A battery cage hangs from the frame plate of a drone on four of these, one near each corner. Yearly need: 240.

Take the plate's underside as zero height and the aircraft's middle plane as zero width.
- The plate has a clearance hole for an M5 screw from above, 213.8 mm out.
- The cage's wall is 1.2 mm sheet with its inner face 218.8 mm out. At the two front bars a second 1.2 mm sheet lies outside it. Two M5 screws come through it from outside, 131 and 149 mm down.
- A battery slides past, its side 205.5 mm out and its top 143 mm down.
- Cage, batteries and payload weigh about 72 kg. At 2.5 g that is 440 N each.
- Rain can reach it.

At 440 N almost any section is strong enough: 16 x 10 mm carries it at under 20 MPa, even with the wall pulling off-centre. The threads and the battery set the size. Standing against the wall, a 10 mm thick bar reaches in to 208.8 mm and leaves 3.3 mm for the battery to slide past. The same 10 mm puts the top screw on the bar's middle, with 2.5 mm of metal each side of its M5 thread.

So it is plain flat bar in 6061-T6, sawn to 159 mm. That runs 10 mm past the lower wall screw. The top has a blind M5 thread, 12 mm deep. The two side threads go right through the 10 mm, which gives the screws full engagement that 1.2 mm sheet could not.

Sawing and one tapping jig make it, with no milling. It is tumbled and anodised, threads masked.

The part in FreeCAD (millimetres):

```python
"""Cage hanger. z runs up from its foot, 159 mm below the plate's underside; y = 0 is the bar's middle, 213.8 mm out."""

import FreeCAD as App
import Part
from FreeCAD import Vector

ARM_Z = 1125
PLATE_T = 2
FRAME_H = 72  # between the plates
FLOOR_Z = ARM_Z - FRAME_H / 2
BELLY_Z = FLOOR_Z - PLATE_T
CAGE_Z = 680
HANGER_W = 16
HANGER_T = 10
HANGER_SCREW_Z = (258, 276)
HANGER_FOOT = 248
HANGER_L = BELLY_Z - CAGE_Z - HANGER_FOOT
PITCH = {3: 0.5, 4: 0.7, 5: 0.8, 6: 1, 8: 1.25}
DOWN = Vector(0, 0, -1)
FAR = Vector(0, 1, 0)


def blind_tap(at, along, d, depth):
    """A tapped bore with its tap drill's deeper, pointed end."""
    pitch = PITCH[d]
    r, floor = (d - pitch) / 2, depth + 3 * pitch
    return [
        Part.makeCylinder(d / 2, depth, at, along),
        Part.makeCylinder(r, floor, at, along),
        Part.makeCone(r, 0, 0.6 * r, at + along * floor, along),
    ]


bores = blind_tap(Vector(0, 0, HANGER_L), DOWN, 5, 12)
for z in HANGER_SCREW_Z:
    bores.append(Part.makeCylinder(5 / 2, HANGER_T, Vector(0, -HANGER_T / 2, z - HANGER_FOOT), FAR))

piece = Part.makeBox(HANGER_W, HANGER_T, HANGER_L, Vector(-HANGER_W / 2, -HANGER_T / 2, 0))
for bore in bores:
    piece = piece.cut(bore)

result = piece.removeSplitter()
Part.show(result)
```
